Design the sheet from which a servo motor's stator is stacked: twelve equal segments close into a ring, each stack is about 25.5 mm long, and each tooth is wound separately with 44 turns of 0.56 mm wire. The ring sits in an aluminium bore of 60 mm that is shrunk on with 0.09 mm of interference, and surrounds a rotor of 31.3 mm with about 0.35 mm of air a side. The gap field is 0.95 T and alternates at 667 Hz; a 2 mm pin reaching 1 mm in from the bore must clock the ring at the middle of one segment, and the stacks are welded along their backs. At 10,000 motors a year, 8.76 million sheets are needed.

At 667 Hz eddy currents decide the thickness. Their loss goes with its square, so 0.5 mm sheet would double what 0.35 mm gives. I take M270-35A with an insulating film that can be welded, and 73 sheets make 25.55 mm. Stamping is the only sensible process for millions, and single teeth nest on the strip better than whole rings.

The shoe is 7.2 mm wide and gathers the gap's flux into a 4.2 mm tooth: 0.95 × 7.2 / 4.2 = 1.6 T, close to where the steel saturates. A narrower tooth would leave more room for wire but cost peak torque.

Half of that flux turns each way into the back iron, which is 3.5 mm deep behind the tooth. A notch 2.1 mm wide takes the weld, and on one segment the pin. It leaves 2.3 mm, or 1.5 T at worst. A round tongue of 0.58 mm radius on one edge enters a 0.6 mm groove on the next segment, which lines up the ring as it closes.

The part in CadQuery (millimetres):

```python
"""Stator lamination."""

from math import cos, radians, sin, tan
import cadquery as cq

SHRINK_FIT = 0.09
HALF_SLOT = 15
STATOR_D, STATOR_BORE = 60, 32
LAMINATION_T = 0.35
TOOTH_W, SHOE_W, SHOE_TIP, SHOE_ROOT, BACK_IRON = 4.2, 7.2, 16.6, 17.6, 26.5
TONGUE_AT, TONGUE_R = 28.7, 0.6
WELD_NOTCH_W, WELD_NOTCH_AT = 2.1, 28.8  # the lowest segment's notch takes the stator pin
FAR = 55  # a radius well beyond the sheet's round back, which trims the edges drawn out to it


def polar(r, angle):
    return r * cos(radians(angle)), r * sin(radians(angle))


def lean(length, angle):
    return length * tan(radians(angle))


half = [(STATOR_BORE / 2 - 1, SHOE_W / 2), (SHOE_TIP, SHOE_W / 2), (SHOE_ROOT, TOOTH_W / 2), (BACK_IRON, TOOTH_W / 2),
        (BACK_IRON, lean(BACK_IRON, HALF_SLOT)), polar(FAR, HALF_SLOT)]

ring = cq.Workplane("XY").circle((STATOR_D + SHRINK_FIT) / 2).circle(STATOR_BORE / 2).extrude(LAMINATION_T)
tongue = cq.Workplane("XY").moveTo(*polar(TONGUE_AT, HALF_SLOT)).circle(TONGUE_R - 0.02).extrude(LAMINATION_T)
groove = cq.Workplane("XY").moveTo(*polar(TONGUE_AT, -HALF_SLOT)).circle(TONGUE_R).extrude(LAMINATION_T)
weld_notch = (
    cq.Workplane("XY")
    .box(3, WELD_NOTCH_W, LAMINATION_T, centered=(False, True, False))
    .edges("|Z")
    .fillet(0.3)
    .translate((WELD_NOTCH_AT, 0, 0))
)

lamination = (
    cq.Workplane("XY")
    .polyline([(x, -y) for x, y in half] + half[::-1])
    .close()
    .extrude(LAMINATION_T)
    .edges("|Z")
    .edges(cq.selectors.BoxSelector((SHOE_ROOT - 0.1, -TOOTH_W / 2 - 0.1, -1), (BACK_IRON + 0.1, TOOTH_W / 2 + 0.1, 1)))
    .fillet(0.3)
    .intersect(ring)
    .union(tongue)
    .cut(groove)
    .cut(weld_notch)
)

result = lamination
```
